A spin coater's deck is a welded steel frame under an aluminium top plate. This part is its right wall and right half of its back.

- Datum: x right and y back from the spindle axis, z up from the bench.
- Housing below, to be set flush despite welding errors: x 190, y 161, corner radius 8.
- Spacer: top at z 264.5. M4 threads lie under it at (176, −139), (176, 0), (176, 139), (82, 147).
- Top plate: z 315 to 319, y −161 to 161. It must rest on the inner rails alone, which meet this wall at x 188.8.
- Brow: the rolled front, between x ±188.8. From y −200.5, z 264.5 it leans back 15° to z 319, over a radius of 25, and ends at y −162. Its ends must be covered, with outer edges rounded by 3.
- Lock release: an M4 screw behind the back at x 155, z 298, reached through a 14 mm plug.
- Load: 123 N on the deck, shared with the left side.
- Solvent splashes. 150 a year.

Wall, half the back and the brow's end cover can be one sheet. I laser-cut it from 1.2 mm DC01, fold it, weld it and powder-coat it. The wall's rear corner is a bend, so it has no seam, but the foot below it has one. As folded, the foot's two flanges meet there in a mitre 0.6 mm open, and their folds stand 1.5 mm proud of the 8 mm radius. Grinding them back cuts right through the 1.2 mm sheet, so I first fill this corner with weld from inside, up to the wall, so that no solvent runs in. The rest of the mitre is welded from below, since a bead inside would lift the washer of the screw at (176, 139). Then the corner is ground to the 8 mm radius, and flat underneath, before coating; otherwise the deck does not sit flush. The fold's outer radius of 2.4 mm runs on round the corner, and 1.2 mm of metal is left there.

- **Height:** the wall stops at z 314, 1 mm under the top plate, so the plate bears on the rails and not on a sheet edge.
- **Cheek:** in front of y −162 the sheet rises to z 319 and follows the brow's outline. A 3 mm round cuts right through 1.2 mm sheet at the edge, so it is milled after the brow is welded on from inside.
- **Foot:** a 22 mm flange stands on the spacer. Its four holes are 5.5 mm for M4 screws, which gives 0.75 mm each way to set the deck flush.
- **Back:** a 14 mm hole for the plug gives access to the release screw.

The thin wall is the weak point. I estimate that it yields from about 295 N on the top plate, against 123; this is to be tested, and nobody should lean on it.

The part in FreeCAD (millimetres):

```python
"""Right deck side."""

import math
import FreeCAD as App
import Part
from FreeCAD import Vector


def tan(degrees):
    return math.tan(math.radians(degrees))


CLEAR = {2.5: 2.9, 3: 3.4, 4: 4.5, 5: 5.5, 6: 6.6, 8: 9.0}
WIDTH, BACK_Y = 380, 161
SEAM_Z = 259.5
CORNER_R = 8
SHEET, BEND_R = 1.2, 1.2
FLANGE, MITRE_GAP = 22, 0.4
SIDE_X = WIDTH / 2
FOLD_R = BEND_R + SHEET
GROOVE = 5
DECK_Z, TOP_Z, TOP_T = SEAM_Z + GROOVE, 319, 4
BROW_Y, BROW_SLOPE, BROW_R = -200.5, 15, 25
TOP_FRONT_Y, TOP_GAP, TOP_EDGE_R = -161, 1, 3  # one blend runs up the brow's ends and on round the top plate
RAIL_SCREW_Y = 139
DECK_SCREW_X, BACK_DECK_SCREW = 176, (82, 147)
RIGHT_DECK_SCREWS = [*((DECK_SCREW_X, y) for y in (-RAIL_SCREW_Y, 0, RAIL_SCREW_Y)), BACK_DECK_SCREW]
LOCK_AT = (155, 0)
LOCK_Z = 298
RELEASE_HOLE = 14
DIAGONAL = math.sqrt(0.5)


def line(a, b):
    return Part.LineSegment(a, b).toShape()


def arc(a, b, c):
    return Part.Arc(a, b, c).toShape()


def flange(start, end, mitres=(True, True)):
    """A flange with its fold, along the edge of a wall. Seen from its outer face it lies on the left."""
    edge = end - start
    length = edge.Length
    along = edge / length
    inward = Vector(0, 0, -1).cross(along)

    def at(u, v, height=0):
        return start + along * u + inward * v + Vector(0, 0, height)

    first, last = [(FOLD_R + MITRE_GAP) * m for m in mitres]
    first_tip, last_tip = [(FLANGE + MITRE_GAP) * m for m in mitres]
    corners = [at(first, FOLD_R), at(length - last, FOLD_R), at(length - last_tip, FLANGE), at(first_tip, FLANGE)]
    flat = Part.Face(Part.makePolygon(corners + corners[:1])).extrude(Vector(0, 0, SHEET))

    outer_mid = FOLD_R - FOLD_R * DIAGONAL
    inner_mid = FOLD_R - BEND_R * DIAGONAL
    section = Part.Wire([
        arc(at(first, FOLD_R), at(first, outer_mid, outer_mid), at(first, 0, FOLD_R)),
        line(at(first, 0, FOLD_R), at(first, SHEET, FOLD_R)),
        arc(at(first, SHEET, FOLD_R), at(first, inner_mid, inner_mid), at(first, FOLD_R, SHEET)),
        line(at(first, FOLD_R, SHEET), at(first, FOLD_R)),
    ])
    fold = Part.Face(section).extrude(along * (length - first - last))
    return flat.fuse(fold)


BROW_TOP_Y, BROW_BACK_Y = BROW_Y + (TOP_Z - DECK_Z) * tan(BROW_SLOPE), TOP_FRONT_Y - TOP_GAP


def cheek(low):
    """The end of the brow, from a level up."""
    front = BROW_Y + (low - DECK_Z) * tan(BROW_SLOPE)
    slope = math.radians(BROW_SLOPE)
    half = math.radians((90 - BROW_SLOPE) / 2)
    run = BROW_R * math.tan(half)  # from the sharp corner to where its radius begins
    bottom_front = Vector(SIDE_X, front, low)
    bottom_back = Vector(SIDE_X, BROW_BACK_Y, low)
    top_back = Vector(SIDE_X, BROW_BACK_Y, TOP_Z)
    arc_top = Vector(SIDE_X, BROW_TOP_Y + run, TOP_Z)
    arc_mid = arc_top + Vector(0, -BROW_R * math.sin(half), BROW_R * (math.cos(half) - 1))
    arc_front = Vector(SIDE_X, BROW_TOP_Y - run * math.sin(slope), TOP_Z - run * math.cos(slope))
    return Part.Face(Part.Wire([
        line(bottom_front, bottom_back),
        line(bottom_back, top_back),
        line(top_back, arc_top),
        arc(arc_top, arc_mid, arc_front),
        line(arc_front, bottom_front),
    ]))


def brow_blends():
    """What is milled off both ends of the brow, once they are welded from inside."""
    square = cheek(DECK_Z).extrude(Vector(-WIDTH, 0, 0))
    edges = [
        e for e in square.Edges
        if abs(abs(e.CenterOfMass.x) - SIDE_X) < 0.01
        and e.CenterOfMass.z > DECK_Z + 1
        and e.CenterOfMass.y < BROW_BACK_Y - 1
    ]
    return square.cut(square.makeFillet(TOP_EDGE_R, edges))


def rear_corner():
    """The weld in the foot's rear corner, ground so that the fold runs on round the wall's bend, and the weld in the mitre."""
    middle = Vector(SIDE_X - CORNER_R, BACK_Y - CORNER_R, DECK_Z)
    flat = CORNER_R - FOLD_R
    outer_mid, inner_mid = FOLD_R * DIAGONAL, BEND_R * DIAGONAL

    def at(out, height):
        return middle + Vector(out, 0, height)

    section = Part.Wire([
        line(at(0, 0), at(flat, 0)),
        arc(at(flat, 0), at(flat + outer_mid, FOLD_R - outer_mid), at(CORNER_R, FOLD_R)),
        line(at(CORNER_R, FOLD_R), at(CORNER_R - SHEET, FOLD_R)),
        arc(at(CORNER_R - SHEET, FOLD_R), at(flat + inner_mid, FOLD_R - inner_mid), at(flat, SHEET)),
        line(at(flat, SHEET), at(0, SHEET)),
        line(at(0, SHEET), at(0, 0)),
    ])
    corner = Part.Face(section).revolve(middle, Vector(0, 0, 1), 90)

    tip = Vector(SIDE_X - FLANGE, BACK_Y - FLANGE, DECK_Z)
    gap_x, gap_y = Vector(MITRE_GAP, 0, 0), Vector(0, MITRE_GAP, 0)
    seam = [middle + gap_x, middle + gap_y, tip - gap_x, tip - gap_y]
    mitre = Part.Face(Part.makePolygon(seam + seam[:1])).extrude(Vector(0, 0, SHEET))
    return [corner, mitre]


def folded_deck_side():
    low, high = DECK_Z + FOLD_R, TOP_Z - TOP_T - TOP_GAP
    inner_x, inner_y = SIDE_X - SHEET, BACK_Y - SHEET
    bend_x, bend_y = SIDE_X - CORNER_R, BACK_Y - CORNER_R
    outer_mid = CORNER_R * DIAGONAL
    inner_mid = (CORNER_R - SHEET) * DIAGONAL
    section = Part.Wire([
        line(Vector(SIDE_X, BROW_BACK_Y, low), Vector(SIDE_X, bend_y, low)),
        arc(Vector(SIDE_X, bend_y, low), Vector(bend_x + outer_mid, bend_y + outer_mid, low), Vector(bend_x, BACK_Y, low)),
        line(Vector(bend_x, BACK_Y, low), Vector(0, BACK_Y, low)),
        line(Vector(0, BACK_Y, low), Vector(0, inner_y, low)),
        line(Vector(0, inner_y, low), Vector(bend_x, inner_y, low)),
        arc(Vector(bend_x, inner_y, low), Vector(bend_x + inner_mid, bend_y + inner_mid, low), Vector(inner_x, bend_y, low)),
        line(Vector(inner_x, bend_y, low), Vector(inner_x, BROW_BACK_Y, low)),
        line(Vector(inner_x, BROW_BACK_Y, low), Vector(SIDE_X, BROW_BACK_Y, low)),
    ])
    wall = Part.Face(section).extrude(Vector(0, 0, high - low))
    # the flanges' square corner, which gives way to the ground weld
    square = Part.makeBox(2 * CORNER_R, 2 * CORNER_R, 2 * CORNER_R, Vector(bend_x, bend_y, DECK_Z - CORNER_R))
    side = wall.multiFuse([
        cheek(low).extrude(Vector(-SHEET, 0, 0)),
        flange(Vector(SIDE_X, BACK_Y, DECK_Z), Vector(SIDE_X, BROW_Y, DECK_Z)).cut(square),
        flange(Vector(0, BACK_Y, DECK_Z), Vector(SIDE_X, BACK_Y, DECK_Z), mitres=(False, True)).cut(square),
        *rear_corner(),
    ]).removeSplitter()
    for x, y in RIGHT_DECK_SCREWS:  # wide, so that the deck can be set flush with the housing
        side = side.cut(Part.makeCylinder(CLEAR[5] / 2, SHEET, Vector(x, y, DECK_Z)))
    return side


def folded_right_deck_side():
    """The lock's release screw is reached through its back"""
    release = Part.makeCylinder(RELEASE_HOLE / 2, SHEET, Vector(LOCK_AT[0], BACK_Y, LOCK_Z), Vector(0, -1, 0))
    return folded_deck_side().cut(release)


result = folded_right_deck_side().cut(brow_blends()).removeSplitter()
Part.show(result)
```
